- Turns a robot's wrist drive through 90°, from a shaft in the forearm to the input of the reducer that bends the wrist.
- Datum: the point where both axes cross, distances along this gear's axis.
- Mate: a straight bevel pinion, 24 teeth, module 3, 20°; ratio 1:1.
- Reducer input: a stub Ø20 from 29 to 50 mm, with a 6 × 6 × 16 key centred at 40 mm, and a Ø26.9 shoulder at 50 mm.
- A smaller bevel pair runs inside this one and fills the first 35.4 mm of the pitch cone from the crossing point.
- The housing is Ø82 inside.
- Torque 24 N m, up to 38 N m in stops, both ways, at up to 1,900 rpm.
- Greased; 2,000 a year.

The pitch cone is 36 × √2 = 50.9 mm long, and the inner pair takes the first 35.4 mm. A face of 13 mm leaves 2.5 mm between the two pairs. Over the tips the gear measures Ø76.2, so it clears the housing by 2.9 mm.

At the middle of the face the force is 38/0.0314 = 1.2 kN, about 96 MPa at the tooth root. The flanks need a hard skin more than the roots need strength, so I use 16MnCr5, case-hardened. The blank is turned and the teeth are milled, which is slow. After hardening, the bore is ground and the flanks are lapped with the mate, which takes out the cutter's marks and the distortion. Each tooth is thinned by 0.06 mm for backlash.

A Ø40 hub runs back to the stub's shoulder at 50 mm. The Ø19.98 bore is a press fit, and the key secures it; 7.2 mm of hub remain over the keyway.

The model, in CadQuery:

```python
"""J5 mitre."""

import math
import cadquery as cq

LEAD_IN = 0.5
PRESS = 0.02  # interference of a hub on its shaft


def polar(radius, angle):
    return radius * math.cos(math.radians(angle)), radius * math.sin(math.radians(angle))


J5_STUB_D = 20
KEY_WIDTH, KEY_HEIGHT, KEY_SEAT = 6, 6, 3.5
PRESSURE_ANGLE = 20
BACKLASH = 0.06


def half_tooth(radius, module, teeth, thinning):
    """Half the angle, in degrees, that an involute tooth takes at a radius."""
    involute = lambda a: math.tan(a) - a
    pitch, angle = module * teeth / 2, math.radians(PRESSURE_ANGLE)
    return math.degrees(
        (math.pi * module / 2 - thinning) / (2 * pitch)
        + involute(angle)
        - involute(math.acos(min(pitch * math.cos(angle) / radius, 1)))
    )


def gap_flank(module, teeth, dedendum=1.25, thinning=BACKLASH):
    """One flank of the tooth gap on +x: its root, and three points of the involute."""
    pitch = module * teeth / 2
    root, tip = pitch - dedendum * module, pitch + 1.1 * module
    start = max(pitch * math.cos(math.radians(PRESSURE_ANGLE)), root + 0.25 * module)
    return [
        polar(r, 180 / teeth - half_tooth(r, module, teeth, thinning))
        for r in (root, start, (start + tip) / 2, tip)
    ]


# A straight bevel gear of 45 degrees: the apex is the origin, and the hub lies toward +z.
module, teeth, width = 3, 24, 13
hub_d, top = 40, 50
bore = (J5_STUB_D - PRESS) / 2
radius = module * teeth / 2
toe = 1 - width / (radius * math.sqrt(2))

# The gap's flank at the heel, in (height over the pitch cone, across).
flank = [(x - radius * math.sqrt(2), y) for x, y in gap_flank(module, teeth * math.sqrt(2), 1.2)]


def gap_section(share):
    root, start, middle, tip = [(x * share, y * share) for x, y in flank]
    plane = cq.Plane((radius * share, 0, radius * share), (1, 0, -1), (1, 0, 1))
    return (
        cq.Workplane(plane)
        .moveTo(*start)
        .threePointArc(middle, tip)
        .lineTo(tip[0] + 1, 0)
        .lineTo(tip[0], -tip[1])
        .threePointArc((middle[0], -middle[1]), (start[0], -start[1]))
        .lineTo(root[0], -root[1])
        .lineTo(*root)
        .close()
        .val()
    )


rise = module / math.sqrt(2)
tip, heel = (radius + rise, radius - rise), (radius - module, radius + module)
toe_tip, toe_root = [(r * toe, z * toe) for r, z in (tip, heel)]

blank = (
    cq.Workplane("XZ")
    .polyline(
        [
            toe_tip,
            tip,
            heel,
            (hub_d / 2, heel[1]),
            (hub_d / 2, top - LEAD_IN),
            (hub_d / 2 - LEAD_IN, top),
            (bore + LEAD_IN, top),
            (bore, top - LEAD_IN),
            (bore, toe_root[1] + LEAD_IN),
            (bore + LEAD_IN, toe_root[1]),
            toe_root,
        ]
    )
    .close()
    .revolve(360, (0, 0, 0), (0, 1, 0))
)

gap = cq.Solid.makeLoft([gap_section(s) for s in (toe - 0.03, 1.03)], True)
gaps = cq.Workplane("XY").polarArray(0, 0, 360, teeth).eachpoint(lambda loc: gap.moved(loc))

key_way = J5_STUB_D / 2 - KEY_SEAT + KEY_HEIGHT + 0.3
keyway = cq.Workplane("XY").box(key_way, KEY_WIDTH, top, centered=(False, True, False))

result = blank.cut(gaps).cut(keyway)
```
